- Seat for the lidar of an outdoor patrol robot; it must hold the lidar's direction after a swap.
- Datum: the lidar's axis and its underside.
- Lidar: 103 mm diameter, 830 g. In its foot are a 1/4-20 thread at the centre, 9 mm deep, and two 4.1 mm locating holes, 5.5 mm deep, 88.9 mm apart fore and aft. Its cable leaves the side, aft.
- Below: two 20 mm posts, 64 mm apart across the robot, with M6 threads in their tops, 6 mm under the datum.
- Around: a tube of 104 mm bore and 3 mm wall, notched aft for the cable and slid down over the lidar afterwards. Two M3 screws hold it from the sides, across the robot, 3 mm under the datum.
- The lidar's screw is reached from below.
- Shocks of 3 g; damp air.
- 50 a year.

Everything meets in one flat disc, so it is laser cut from 6 mm 6061-T6 and then drilled, reamed, countersunk and tapped. At 103.8 mm it slips into the tube's 104 mm bore with 0.1 mm all round.

The 6 mm does two jobs. It takes the full 3.7 mm countersink of the M6 post screws, so that the lidar sits flat over their heads. It also leaves enough edge for the tube's M3 threads, which run in 7 mm deep at mid-thickness. They end short of the countersinks on the same line.

Two holes, reamed to 3.98 mm, grip 4 mm dowels. These stand up into the lidar's foot and fix its heading, while the centre screw only clamps. The dowels are alike and would also take the lidar back to front, so at a swap its cable must point aft. A plain 6.6 mm hole passes that screw.

At 3 g the lidar weighs about 24 N, which is nothing for this plate; threads and screw heads set the thickness. Tumbling takes off the burrs, and anodising protects it from damp.

The model, in build123d:

```python
"""Lidar plate. Its lower face is z = 0; the lidar's underside, the datum, is its top at z = 6. +x points aft."""

from functools import cache
from build123d import *

LIDAR_D = 103
CUP_FLOOR = 6
LIDAR_POST_Y = 32
CUP_BORE = LIDAR_D + 1
LIDAR_DOWELS = (-44.45, 44.45)  # the usual lidar foot: 1/4-20 between two dowels 3 1/2 inch apart
DOWEL_FIT = 0.02
PITCH = {2: 0.4, 3: 0.5, 4: 0.7, 5: 0.8, 6: 1, 8: 1.25}
CLEAR = {2: 2.4, 3: 3.4, 4: 4.5, 5: 5.5, 6: 6.6}
UP = (0, 0, 1)
STANDING, HANGING = (Align.CENTER, Align.CENTER, Align.MIN), (Align.CENTER, Align.CENTER, Align.MAX)
CUT = Mode.SUBTRACT


def facing(point, way):
    return Plane(point, z_dir=way).location


def holes(points, way, d, depth):
    """Plain holes into the face that looks along way."""
    with Locations(*[facing(p, way) for p in points]):
        Cylinder(d / 2, depth, align=HANGING, mode=CUT)


def tapped(points, way, d, depth):
    """Blind threads, drilled three pitches deeper."""
    holes(points, way, d, depth)
    holes(points, way, d - PITCH[d], depth + 3 * PITCH[d])


def countersunk(points, way, d, depth):
    """Clearance holes for ISO 10642 heads."""
    holes(points, way, CLEAR[d], depth)
    with Locations(*[facing(p, way) for p in points]):
        Cone(d / 2, 1.12 * d, 0.62 * d, align=HANGING, mode=CUT)


def boss(d, low, high, at=(0, 0), mode=Mode.ADD):
    with Locations((*at, low)):
        Cylinder(d / 2, high - low, align=STANDING, mode=mode)


CUP_THREAD = 7
LIDAR_PLATE_D = CUP_BORE - 0.2


@cache
def make_lidar_plate():
    with BuildPart() as plate:
        boss(LIDAR_PLATE_D, 0, CUP_FLOOR)
        countersunk([(0, y, CUP_FLOOR) for y in (-LIDAR_POST_Y, LIDAR_POST_Y)], UP, 6, CUP_FLOOR)
        holes([(0, 0, CUP_FLOOR)], UP, CLEAR[6], CUP_FLOOR)
        holes([(x, 0, CUP_FLOOR) for x in LIDAR_DOWELS], UP, 4 - DOWEL_FIT, CUP_FLOOR)
        for j in (-1, 1):
            tapped([(0, j * LIDAR_PLATE_D / 2, CUP_FLOOR / 2)], (0, j, 0), 3, CUP_THREAD)
    return plate.part


result = make_lidar_plate()
```
